- Holds the lower end of a coil spring on the swinging arm of an AGV drive wheel, and ends the arm's upward travel.
- Datum: the arm's top face, on the spring's axis. The arm has a hole there of 20 mm, 14 deep, then 11 mm right through.
- Spring: 44 mm outside, 34 inside. Its upper end is at +97 mm, and it must be 94 long as fitted.
- A fixed guide, 28 mm across at its end, hangs down to +47 mm. The arm must stop against it after rising 20 mm.
- An M8 bolt hangs from that guide along the axis. The arm turns 3° each way about a pivot 365 mm away and 30 below the datum; the bolt must stay free.
- Loads: spring up to 680 N; stop up to 2.5 kN, rarely.
- 120 a year.

Two heights follow from the neighbours. The flange is 3 mm thick, which puts the spring's foot at +3 and leaves it 94 long. The top is at +27, so it meets the guide at +47 after some 20 mm of rise.

The body is 32 mm, 1 mm clear of the coils all round, and tapers to 28 at the top to enter the spring easily. Below, a spigot of 19.9 mm, 5 deep, centres it in the arm. The spring holds it down, so it needs no screw.

The bore is 16 mm. At 3° the top, 57 mm above the pivot, shifts 57 × 0.052 = 3.0 mm, plus 0.5 from the arm's arc. The M8 bolt has 4 mm all round.

It is turned from 6061 in two holdings. The stop ring of 28 by 16 mm has 415 mm², so 2.5 kN makes 6 MPa on average. Tilted 3°, it meets the guide at one edge first, which may mark it.

The part in OpenSCAD (millimetres):

```openscad
// Spring seat. It stands in the arm's tail, and swings clear of the tie bolt.

$fn = 96;

GUIDE_FLANGE = 3;
GUIDE_SPIGOT = 20;
SPRING_D = 44;

// Revolves [diameter, z] corners about z.
module turned(profile) {
    rotate_extrude()
        polygon([for (p = profile) [p[0] / 2, p[1]]]);
}

function guide_body(h) = [
    [SPRING_D, 0], [SPRING_D, GUIDE_FLANGE], [32, GUIDE_FLANGE], [32, h - 3], [28, h]
];

SEAT_H = 27;
SEAT_BORE = 16;
SEAT_PROFILE = concat(
    [[GUIDE_SPIGOT - 1.1, -5], [GUIDE_SPIGOT - 0.1, -4.5], [GUIDE_SPIGOT - 0.1, 0]],
    guide_body(SEAT_H)
);

turned(concat([[SEAT_BORE, -5]], SEAT_PROFILE, [[SEAT_BORE, SEAT_H]]));
```
